This plate closes the front of a thermal camera's pod and holds its window. The pod is a square steel tube. From its end face, the opening is 95.6 mm square with 7.3 mm corners down to 7.2 mm, then 94 mm square with 6.5 mm corners down to 12 mm. M3 screws come in through the middle of three sides, 4.2 mm behind the end. An O-ring of 2 mm cord seals on the 94 mm seat.

With the tube's centre as datum, the camera looks out 7 mm above it through a germanium disc, 38 mm across and 2.4 thick, which is brittle and must be safe from knocks. The camera's bracket hangs on the plate's back by two M3 screws at x = ±10, 39.5 up. The pod is flushed with dry gas through a closable M4 hole. Dust and spray; 60 a year.

Germanium cracks easily, so the disc is cemented in from behind, with its face 9.6 mm below the plate's front. In front of it a 34 mm opening widens in three steps of 40, 46 and 52 mm, each 2.5 mm deep. They open at about 50 degrees from the view, so the recess does not narrow the picture. A 2 mm lip holds the disc.

The plate is milled from 12 mm steel, tumbled and powder coated, all but its bolted faces, threads, O-ring groove and window seat. In that seat a coat of 0.08 mm would take up most of the 0.1 mm left for cement. The plate is stepped like the tube: a 95.3 mm rim with the side threads, and a 93.7 mm spigot with the groove. The O-ring thus passes the screw holes in the wide mouth without being cut, and seals behind them. Groove floor and seat are 1.55 mm apart, a squeeze of 22 %.

All four edges are tapped, though three screws are used. The flushing hole sits 35 mm below centre, clear of the recess.

CAD program (CadQuery, mm):

```python
"""Thermal face. The origin is on the tube's centre line, at the plate's front; y is up in the pod, and z, which the code calls UP, points out along the view."""

import math
import cadquery as cq

UP, DOWN, FORE, AFT, FAR, NEAR = (0, 0, 1), (0, 0, -1), (1, 0, 0), (-1, 0, 0), (0, 1, 0), (0, -1, 0)
BOTH = (-1, 1)
PITCH = {2: 0.4, 3: 0.5, 4: 0.7, 5: 0.8, 6: 1, 8: 1.25, 12: 1.5, 16: 1.5}


def bore(spot, out, d, depth):
    """A hole's cutter: it starts at the spot, on a face that looks toward out."""
    return cq.Workplane(cq.Plane(origin=spot, normal=out)).circle(d / 2).extrude(-depth)


def blind_tap(spot, out, d, depth):
    """A blind tapped hole's cutter, with its drill's deeper core."""
    core = math.ceil(round(d - PITCH[d], 2) * 10) / 10
    return bore(spot, out, d, depth).union(bore(spot, out, core, depth + 2 * PITCH[d]))


def slab(width, radius, low, high):
    """Extrudes a square with round corners."""
    return cq.Workplane("XY", origin=(0, 0, low)).rect(width, width).extrude(high - low).edges("|Z").fillet(radius)


POD = 100
PLATE_GAP, PLATE_T, PLATE_SCREW_Z = 0.15, 12, -4.2
POD_MOUTH = 95.6
POD_SEAT = 94
POD_SEAT_R = 6.5
PLATE_RIM_T = 7
POD_MOUTH_R = POD_SEAT_R + (POD_MOUTH - POD_SEAT) / 2
PLATE, PLATE_R, PLATE_RIM, PLATE_RIM_R = POD_SEAT - 2 * PLATE_GAP, POD_SEAT_R - PLATE_GAP, POD_MOUTH - 2 * PLATE_GAP, POD_MOUTH_R - PLATE_GAP
GROOVE_DEEP = 1.4
GROOVE_WIDE = 2.6
GROOVE_Z = -9.5
LENS_Y = 7
STEP_DS, STEP_DEEP, THERMAL_OPEN, GERMANIUM_D, GERMANIUM_T, PURGE_AT = (52, 46, 40), 2.5, 34, 38, 2.5, (0, -35)
SLED_SCREW = (10, 39.5)


def pod_plate():
    """What closes a pod's end: a stepped plate with an O-ring groove round its spigot."""
    groove = cq.Workplane("XY", origin=(0, 0, GROOVE_Z)).box(POD, POD, GROOVE_WIDE)
    plate = (
        slab(PLATE_RIM, PLATE_RIM_R, -PLATE_RIM_T, 0)
        .union(slab(PLATE, PLATE_R, -PLATE_T, 0))
        .cut(groove)
        .union(slab(PLATE - 2 * GROOVE_DEEP, PLATE_R - GROOVE_DEEP, -PLATE_T, 0))
    )
    for out in (FAR, NEAR, FORE, AFT):
        plate = plate.cut(blind_tap((out[0] * PLATE_RIM / 2, out[1] * PLATE_RIM / 2, PLATE_SCREW_Z), out, 3, 6.5))
    return plate


face = pod_plate()
for k, d in enumerate(STEP_DS):
    face = face.cut(bore((0, LENS_Y, 0), UP, d, STEP_DEEP * (k + 1)))
face = (
    face.cut(bore((0, LENS_Y, 0), UP, THERMAL_OPEN, PLATE_T))
    .cut(bore((0, LENS_Y, -PLATE_T), DOWN, GERMANIUM_D + 0.2, GERMANIUM_T))
    .cut(bore((*PURGE_AT, 0), UP, 4, PLATE_T))
)
for i in BOTH:
    face = face.cut(blind_tap((i * SLED_SCREW[0], SLED_SCREW[1], -PLATE_T), DOWN, 3, 6))

result = face
```
